A small gear is needed to turn the drive wheel of a driverless forklift, 200 a year, in a dry but dusty space under the truck. It meshes at 135 mm centres with a gear of 84 teeth, module 2.5 and 20 mm face, and sits on an upright 16 mm gearbox shaft with a 5 mm key 23 mm long; the shaft's shoulder lies 4 mm above the gear's upper face, its end 4 mm below the lower face, with an M5 thread for a clamping washer. From 2 mm above the gear's upper face a fixed plate surrounds the shaft, with a 50 mm bore. The large gear sees up to 200 N m, in both directions.

Centre distance and module leave 24 teeth, so the ratio is 3.5 and the pinion carries 57 N m. The tooth force is 200 N m / 0.105 m = 1.9 kN. Over the 20 mm face this bends the teeth with about 115 MPa, easy for C45. Wear decides the treatment: the teeth are hobbed, then induction-hardened.

The blank is turned, 29 mm long. That is 1 mm more than the shaft offers below its shoulder, so the washer clamps the pinion and not the shaft's end. Teeth 65 mm across cannot enter the plate's 50 mm bore. They stop level with the large gear's upper face, and a 30 mm boss goes on up to the shoulder. Below, they run to the end, 5 mm past the gear.

The key's side carries 7.1 kN on 2 x 23 mm, about 155 MPa. The keyway is broached, the bore is ground after hardening, and a chamfer at the boss leads the shaft in.

CAD program (FreeCAD, mm):

```python
"""Steering pinion."""

import math
import FreeCAD as App
import Part
from FreeCAD import Vector

SHELF_Z = 264
DRIVE_T = 15
SHIM_T = 1
DRIVE_Z = SHELF_Z - SHIM_T - DRIVE_T
SLEW_DROP = 10
SLEW_PILOT = 4
SLEW_Z = DRIVE_Z + DRIVE_T - SLEW_PILOT
MODULE = 2.5
PINION_TEETH = 24
BACKLASH = 0.15
GEAR_W = 20
GEAR_BOSS = 3
GEAR_Z = SLEW_Z - SLEW_DROP - GEAR_BOSS - GEAR_W
PINION_Z = GEAR_Z - 5
PINION_W = 25
PINION_L = 29
PINION_HUB = 30
SERVO_200 = (60, 110, 8, 50, 70, 5, 14, 30, 5)
KEY_PLAY = 0.06
LEAD_IN = 0.5


def sin(angle):
    return math.sin(math.radians(angle))


def cos(angle):
    return math.cos(math.radians(angle))


def lead_in(at, d):
    """The chamfer at the mouth of a seat."""
    return Part.makeCone(d / 2, d / 2 + LEAD_IN, LEAD_IN, at - Vector(0, 0, LEAD_IN))


def spur(teeth):
    """The outline of an involute gear, with a tooth on +x."""
    pitch = MODULE * teeth / 2
    base, tip, root = pitch * cos(20), pitch + MODULE, pitch - 1.25 * MODULE
    involute = lambda r: math.degrees(math.sqrt((r / base) ** 2 - 1) - math.acos(base / r))
    half = lambda r: math.degrees((math.pi * MODULE - 2 * BACKLASH) / 4 / pitch) + involute(pitch) - involute(max(r, base))
    low, edges = max(base, root), []
    flank = (low, (2 * low + tip) / 3, tip)
    for k in range(teeth):
        at = lambda r, a: Vector(r * cos(360 * k / teeth + a), r * sin(360 * k / teeth + a), 0)
        if root < base:
            edges.append(Part.LineSegment(at(root, -half(root)), at(base, -half(base))).toShape())
        edges.append(Part.Arc(*[at(r, -half(r)) for r in flank]).toShape())
        edges.append(Part.Arc(at(tip, -half(tip)), at(tip, 0), at(tip, half(tip))).toShape())
        edges.append(Part.Arc(*[at(r, half(r)) for r in reversed(flank)]).toShape())
        if root < base:
            edges.append(Part.LineSegment(at(base, half(base)), at(root, half(root))).toShape())
        edges.append(Part.Arc(at(root, half(root)), at(root, 180 / teeth), at(root, 360 / teeth - half(root))).toShape())
    return Part.Face(Part.Wire(edges))


def key_on(shaft, width, z0, z1, grow=0):
    """A parallel key on the +x side of a shaft along z, or its keyway."""
    return Part.makeBox(1 + 0.4 * width + 5 * grow, width + grow, z1 - z0, Vector(shaft / 2 - 1, -(width + grow) / 2, z0))


STEER_OUTPUT = (16, SLEW_Z - PINION_Z - 1, SLEW_Z - PINION_Z - PINION_L)  # shaft, its length, its shoulder

pinion = spur(PINION_TEETH).extrude(Vector(0, 0, PINION_W))
hub = Part.makeCylinder(PINION_HUB / 2, PINION_L - PINION_W, Vector(0, 0, PINION_W))
pinion = pinion.fuse(hub).removeSplitter()
pinion = pinion.cut(Part.makeCylinder(STEER_OUTPUT[0] / 2, PINION_L))
pinion = pinion.cut(lead_in(Vector(0, 0, PINION_L), STEER_OUTPUT[0]))
pinion = pinion.cut(key_on(STEER_OUTPUT[0], SERVO_200[8], 0, PINION_L, KEY_PLAY))

result = pinion
Part.show(result)
```
